We need the shaft that carries and drives one wheel of a seafloor rover. From the bearing housing's inner face, two taper roller bearings of 40 mm bore sit at 18 to 37 and 48 to 67 mm, with a spacer between them and a M40 x 1.5 nut inboard. A seal runs at 69 to 76 mm on a pressed-on sleeve of 50 mm bore, 14 mm wide. The wheel's hub has a 30 mm bore, 34 mm long, and starts at 83 mm.

Drive comes from a 24 mm square coupling with 5.5 mm corner radii, which must float and pass torque only, 75 N m at peak. On deck the wheel puts 2,000 N on the shaft, centred 47 mm from the datum, and 1,000 N sideways at a radius of 278 mm. The outer end stands in seawater for nine months. Eight are needed a year.

Seawater creeps under the hub and the sleeve and stays there, which is where stainless steel pits, so I turn this from grade 2 titanium. The deck load bends the stub at its root with 2,000 N x 0.036 m + 1,000 N x 0.278 m = 350 N m. At 30 mm diameter, less the keyseat and the thread inside, that gives about 160 MPa; the metal yields at 275.

From the inboard end come the M40 thread, a ground 40 mm journal for both bearings, a 50 mm collar that stops the inner ring and carries the sleeve, and the stub. The stub has a seat for an 8 x 7 x 25 mm key and an M12 thread in its end to hold the wheel on.

The coupling enters a 24.1 mm square socket, 21 mm deep, with enough play to float. Its 4.2 mm corner radii clear the coupling's and leave 3.5 mm of wall under the thread's relief; sharp corners would leave 1.8 mm.

The part in FreeCAD (millimetres):

```python
"""Wheel shaft. The bearing housing's inner face lies on z = 0, and the wheel toward -z."""

import math
import FreeCAD as App
import Part
from FreeCAD import Vector

BEARING_BORE = 40
BEARING_T = 19
JOURNAL_D = BEARING_BORE + 0.015
BEARING_BACKS = (-37, -48)  # where the two bearings meet the spacer between them
SEAL_D = 50
NUT_PITCH = 1.5
SHAFT_TOP, SHAFT_THREAD_END, SHAFT_RELIEF, SHAFT_SHOULDER = -8, -18.5, 3, -83
SOCKET, SOCKET_DEEP, SOCKET_R = 24.1, 21, 4.2
WHEEL_KEY, WHEEL_KEY_Z = (25, 8, 7, 4, 3.3), SHAFT_SHOULDER - 16
STUB_D = 30
STUB_LONG = 32
STUB_TAP = 27
PITCH = {3: 0.5, 4: 0.7, 5: 0.8, 6: 1, 8: 1.25, 10: 1.5, 12: 1.75, 16: 2}


def broken(outline):
    """The corners of an outline; a third number on a point chamfers that corner."""
    corners = []
    for before, point, after in zip(outline[-1:] + outline[:-1], outline, outline[1:] + outline[:1]):
        for other in (before, after) if len(point) > 2 else ():
            share = point[2] / math.dist(point[:2], other[:2])
            corners.append((point[0] + (other[0] - point[0]) * share, point[1] + (other[1] - point[1]) * share))
        corners += [point] * (len(point) == 2)
    return corners


def half_section(outline):
    """The face of a turned piece, from its (radius, z) outline."""
    points = [Vector(r, 0, z) for r, z in broken(outline)]
    return Part.Face(Part.makePolygon(points + points[:1]))


def tap_drill(d):
    return round(d - PITCH[d] + 0.01, 1)


def tapped(d, depth, point, direction):
    """A tapped hole; the tap drill goes three pitches deeper."""
    thread = Part.makeCylinder(d / 2, depth, point, direction)
    drill = Part.makeCylinder(tap_drill(d) / 2, depth + 3 * PITCH[d], point, direction)
    return thread.fuse(drill)


def shaft_journal():
    """The shaft's outline from the nut's thread down to the seat of the wear sleeve."""
    r, relief, shoulder = BEARING_BORE / 2, BEARING_BORE / 2 - 0.8 * NUT_PITCH, BEARING_BACKS[1] - BEARING_T
    return [(r, SHAFT_TOP, 0.8 * NUT_PITCH), (r, SHAFT_THREAD_END), (relief, SHAFT_THREAD_END), (relief, SHAFT_THREAD_END - SHAFT_RELIEF), (JOURNAL_D / 2, SHAFT_THREAD_END - SHAFT_RELIEF),
            (JOURNAL_D / 2, shoulder), (SEAL_D / 2, shoulder, 0.8)]


def socket():
    box = Part.makeBox(SOCKET, SOCKET, SOCKET_DEEP, Vector(-SOCKET / 2, -SOCKET / 2, SHAFT_TOP - SOCKET_DEEP))
    upright = [e for e in box.Edges if e.BoundBox.ZLength > SOCKET_DEEP / 2]
    return box.makeFillet(SOCKET_R, upright)


STUB_END = SHAFT_SHOULDER - STUB_LONG


def wheel_shaft_outline():
    r = STUB_D / 2 - 0.015
    return [(0, SHAFT_TOP), *shaft_journal(), (SEAL_D / 2, SHAFT_SHOULDER, 0.3), (r, SHAFT_SHOULDER), (r, STUB_END, 1), (0, STUB_END)]


def keyseat(key, shaft_d, z):
    """The face of a key's seat on the +x side of a shaft, at its floor."""
    x, r, half = shaft_d / 2 - key[3], key[1] / 2, (key[0] - key[1]) / 2
    a, b = Vector(x, -r, z - half), Vector(x, -r, z + half)
    c, d = Vector(x, r, z + half), Vector(x, r, z - half)
    seat = [
        Part.LineSegment(a, b),
        Part.Arc(b, Vector(x, 0, z + half + r), c),
        Part.LineSegment(c, d),
        Part.Arc(d, Vector(x, 0, z - half - r), a),
    ]
    return Part.Face(Part.Wire([s.toShape() for s in seat]))


shaft = half_section(wheel_shaft_outline()).revolve(Vector(0, 0, 0), Vector(0, 0, 1), 360)
shaft = shaft.cut(socket())
shaft = shaft.cut(keyseat(WHEEL_KEY, STUB_D, WHEEL_KEY_Z).extrude(Vector(WHEEL_KEY[2], 0, 0)))
shaft = shaft.cut(tapped(12, STUB_TAP, Vector(0, 0, STUB_END), Vector(0, 0, 1)))

result = shaft.removeSplitter()
Part.show(result)
```
